A toothed cam in a band tensioning tool turns on this pin and loads it with 22 kN across its axis. Measured inward from the housing's outer face, the pin sits in 9 mm holes through a cheek from 0 to 5.25 mm, a pocket to 29.75 mm that holds the cam (24 mm wide, 9 mm bore), and a second cheek to 43.4 mm, where a sliding rail passes that it must never touch. The outer hole's mouth is countersunk at 90° to 10 mm, which leads in whatever is pressed there. It has to stay put in use, yet come out on site with a hammer and a 4 mm punch from the rail's end; the housing is hardened and its holes aren't ground afterwards, and 5,000 pins are needed a year.

Shear is easy: 22 kN over two sections of an 8.88 mm shank is 178 MPa. Bending sets the material. Spread evenly over the 24.5 mm gap, the load gives 67 Nm, about 980 MPa. The stiff cam will shift load toward the cheeks and ease that, but I don't count on it, and harden 42CrMo4 to 50 HRC.

The pin is turned and its shank ground, which leaves 0.12 mm of play in the holes. Only the last 5 mm is a press fit, a straight knurl 9.1 mm across that grips the outer cheek. A knurl forgives a hole that has moved in hardening better than a plain press fit would. Since it enters last, the rest slides in freely, led by a 0.5 mm chamfer, and a punch from the rail's end frees it after a short push. At 42 mm long and set 0.2 mm below the face, the pin ends 1.2 mm short of the rail's groove.

The part in FreeCAD (millimetres):

```python
"""Pivot pin. Z = 0 is its outer, knurled end, 0.2 mm inside the housing's outer face; inward is -Z."""

import FreeCAD as App
import Part
from FreeCAD import Vector

PIN_L, PIN_SHANK, PIN_LEAD = 42, 8.88, 0.5
KNURL_D, KNURL_L, KNURL_EDGE = 9.1, 5, 0.8  # a straight knurl, drawn plain


def edges_at(shape, z):
    return [e for e in shape.Edges if abs(e.CenterOfMass.z - z) < 1e-4]


knurl = Part.makeCylinder(KNURL_D / 2, KNURL_L, Vector(0, 0, -KNURL_L))

pin = Part.makeCylinder(PIN_SHANK / 2, PIN_L - KNURL_L, Vector(0, 0, -PIN_L)).fuse(knurl)
pin = pin.makeChamfer(PIN_LEAD, edges_at(pin, -PIN_L))
pin = pin.makeChamfer(KNURL_EDGE, edges_at(pin, 0))

result = pin
Part.show(result)
```
